A robot's sloping lid needs a hand pull and a place for its lock, in one part set into the lid's lower edge. 200 a year, indoors, opened daily.

Datum: the 45° plane that touches the lid's outer form on its middle line, level with the plate's upper edge; distances run down the slope or square into it. The lid is 3 mm ABS and crowned, so that beside the cut-out its outer face lies about 1 below the datum. Its cut-out is 116 wide and open at the lid's lower edge. The cut-out's upper edge lies 2 up the slope from the datum, in the floor of a long recess in the lid, 6.6 below the datum.

The cam lock has a 16 mm barrel with flats 13.5 apart. Its centre is 21 down the slope. From the seat of its head to the cam is 30, and the cam must pass just under a 3 mm steel keeper whose top lies 38 in. The closed lid must rest on that keeper.

Lifting takes about 12 N against the hinges' friction, plus the lid's weight. Fingers must get a hold without touching the lock.

A finger recess with an overhanging lip, a lock seat and feet on one curved plate would need slides in a mould. Printing in PA12 makes them all in one piece, which is then tumbled and painted.

The plate is 115.2 wide in the 116 cut-out and stands 1 proud of the lid. A flange 3.4 thick reaches 12 past each side under the lid and gives the glue its area.

The recess is 90 wide. Round the lock it is 11.5 deep, which puts the cam just below the keeper. Below the lock it drops to 21, and the fingers hook 15 under a lip with a round bead. The recess has 2 mm walls, thickened to 6 where the lock's nut clamps.

The lock's hole is a double D, 0.3 over the barrel, so the barrel cannot turn with the key. Two 8 mm feet, 40 to each side of the lock, reach down to the keeper and carry the closed lid.

CAD program (build123d, mm):

```python
"""Latch plate, drawn in its place on the robot: x runs across, y to the rear and z up from the floor.

SLOPE lies at the brief's datum, with its y up the slope and its z outward. dome(inset) is the lid's outer form without its recess, moved inward by so much.
"""

import functools
import math
from build123d import *

SIDES = (1, -1)
UP = (0, 0, 1)
LEFT = (1, 0, 0)
HANGING = (Align.CENTER, Align.CENTER, Align.MAX)
PLATE = 3
WALL = 3
DOME_TURNS = (7, 79, 14, 29, 51)
DOME = ((190, 42, (1190, 90, 520, 490), DOME_TURNS), (510, 59, (1173, 73, 490, 473), DOME_TURNS))
SPINE = ((0, 174), (86, 261), (176, 349), (260, 429), (310, 465), (370, 489), (440, 497), (520, 495), (600, 490))  # y, z of the top's middle line
CROWN = 18
CROWN_SPAN = 260
DOME_EDGE = 16
SLOPE = Plane((0, *SPINE[1]), x_dir=LEFT, z_dir=(0, -1, 1))  # the lid's 45 degree face, from the latch plate's upper edge
LATCH_HALF, LATCH_BACK, LOCK_AT, LOCK_SEAT, LOCK_D, LOCK_FLAT, LOCK_GRIP, LOCK_DOOR = 58, 92, -21, -11.5, 16, 13.5, 30, 6
PULL_HALF, PULL_ENDS, PULL_LIP, PULL_DEEP, PULL_WALL, PULL_CORNER = 45, (-62, -5), -49.5, 21, 2, 6  # the recessed pull round the lock
CAM_PLAY = 0.5
KEEPER_N = LOCK_SEAT - LOCK_GRIP + CAM_PLAY


def sin(degrees):
    return math.sin(math.radians(degrees))


def cos(degrees):
    return math.cos(math.radians(degrees))


def slab(x=(-400, 400), y=(-100, 800), z=(0, 1000)):
    return Solid.make_box(x[1] - x[0], y[1] - y[0], z[1] - z[0], Plane((x[0], y[0], z[0])))


def outline(points, radius=0):
    """A face on XY through (x, y) or (x, y, corner radius)."""
    area = sum(a[0] * b[1] - a[1] * b[0] for a, b in zip(points, [*points[1:], points[0]]))
    face = Face(Wire.make_polygon([p[:2] for p in (points if area > 0 else points[::-1])]))
    for x, y, *own in points:
        if r := own[0] if own else radius:
            face = face.fillet_2d(r, [face.vertices().sort_by_distance((x, y, 0))[0]])
    return face


def plan(front, radii, turns, inset=0.0, z=0.0):
    x, y, heading, arcs = 0.0, front + inset, 0, []
    for r, turn in zip([*(r - inset for r in radii), None], turns):
        r = r or x / sin(heading)
        cx, cy = x - r * sin(heading), y + r * cos(heading)
        arcs.append([(cx + r * sin(heading + turn * k), cy - r * cos(heading + turn * k)) for k in (0, 0.5, 1)])
        (x, y), heading = arcs[-1][2], heading + turn
    arcs += [[(-x, y) for x, y in arc[::-1]] for arc in arcs[::-1]]
    return Wire([Edge.make_three_point_arc(*((x, y, z) for x, y in arc)) for arc in arcs])


def under(points, inset, x):
    """The outline of what lies below a side profile."""
    line = Edge.make_spline([Vector(x, y, z) for y, z in points])
    line = Edge.make_spline([line @ (k / 24) + (line % (k / 24)).cross(Vector(LEFT)) * inset for k in range(25)], parameters=list(range(25)))
    a, b = line @ 0, line @ 1
    return Wire([line, *Wire.make_polygon([b, (x, b.Y, 0), (x, a.Y, 0), a], close=False).edges()])


def softened(body, radius):
    """The body with the edge of its top rounded."""
    top = max(body.faces().filter_by(GeomType.PLANE, reverse=True), key=lambda face: face.area * face.normal_at().Z)
    return body.fillet(radius, top.edges())


@functools.cache
def walls(rows, inset):
    return Solid.make_loft([plan(front, radii, turns, inset, z) for z, front, radii, turns in rows], ruled=True)


@functools.cache
def dome(inset):
    roof = Solid.make_loft([under(SPINE, inset + CROWN * k * k, CROWN_SPAN * k) for k in (-1, 0, 1)])
    return softened((walls(DOME, inset) & roof).solid(), DOME_EDGE - inset)


def latch_notch(play=0):
    return outline([(-LATCH_HALF + play, 0), (LATCH_HALF - play, 0), *((s * (LATCH_HALF - play), LATCH_BACK - play, 5.5 - play) for s in SIDES)])


def pull_room(grow):
    """The recess of the pull: flat round the lock, and scooped out below it."""
    low, high, seat, deep = PULL_ENDS[0] - grow, PULL_ENDS[1] + grow, LOCK_SEAT - grow, -PULL_DEEP - grow
    edge = LOCK_AT - 13 + 0.4 * grow
    side = outline([(high, 10), (high, seat, 3 + grow), (edge, seat), (edge - seat + deep, deep, 6 + grow), (low, deep, 5 + grow), (low, 10)])
    half = PULL_HALF + grow
    rounded = Solid.extrude(Pos(0, 0, deep - 1) * outline([(-half, low - 10), (half, low - 10), (half, high, PULL_CORNER + grow), (-half, high, PULL_CORNER + grow)]), (0, 0, 50))
    return SLOPE * (Solid.extrude(Plane.YZ.offset(-half) * side, (2 * half, 0, 0)) & rounded)


lock = SLOPE.location * Pos(0, LOCK_AT, LOCK_SEAT)
with BuildPart() as plate:
    add(dome(-1))
    extrude(Pos(0, 0, 198) * latch_notch(0.4), 100, dir=UP, mode=Mode.INTERSECT)
    split(bisect_by=Plane(SLOPE.origin, z_dir=SLOPE.y_dir), keep=Keep.BOTTOM)
    add(dome(WALL + 0.1) & slab(x=(-LATCH_HALF - 12, LATCH_HALF + 12), y=(0, 70), z=(202, 300)))  # glue flange under the lid
    add(dome(6.5), mode=Mode.SUBTRACT)
    add(pull_room(PULL_WALL) & dome(1))
    add(pull_room(0) - (SLOPE * slab(y=(-100, PULL_LIP), z=(-4.5, 20))), mode=Mode.SUBTRACT)  # the fingers hook under the lip
    panel = outline([(s * PULL_HALF, y) for s, y in ((-1, PULL_ENDS[0]), (1, PULL_ENDS[0]), (1, PULL_LIP + 8), (-1, PULL_LIP + 8))], 6)
    add(Solid.extrude(SLOPE.offset(-8) * panel, SLOPE.z_dir * 15) - dome(-0.3), mode=Mode.SUBTRACT)
    with Locations(SLOPE.location * Pos(0, PULL_LIP, -2.6) * Rot(0, 90, 0)):  # the lip's bead
        Cylinder(2.6, 2 * PULL_HALF + 2)
    with Locations(*(lock * Pos(s * 40, 0, -1) for s in SIDES)):  # feet that rest on the keeper
        Cylinder(4, LOCK_SEAT - KEEPER_N - PLATE - 1, align=HANGING)
    with Locations(lock):
        Cylinder(12, LOCK_DOOR, align=HANGING)
    with BuildSketch(lock):  # double-D hole of a 16 mm cam lock
        Circle(LOCK_D / 2 + 0.15)
        Rectangle(LOCK_FLAT + 0.3, 2 * LOCK_D, mode=Mode.INTERSECT)
    extrude(amount=10, both=True, mode=Mode.SUBTRACT)

result = plate.part
```
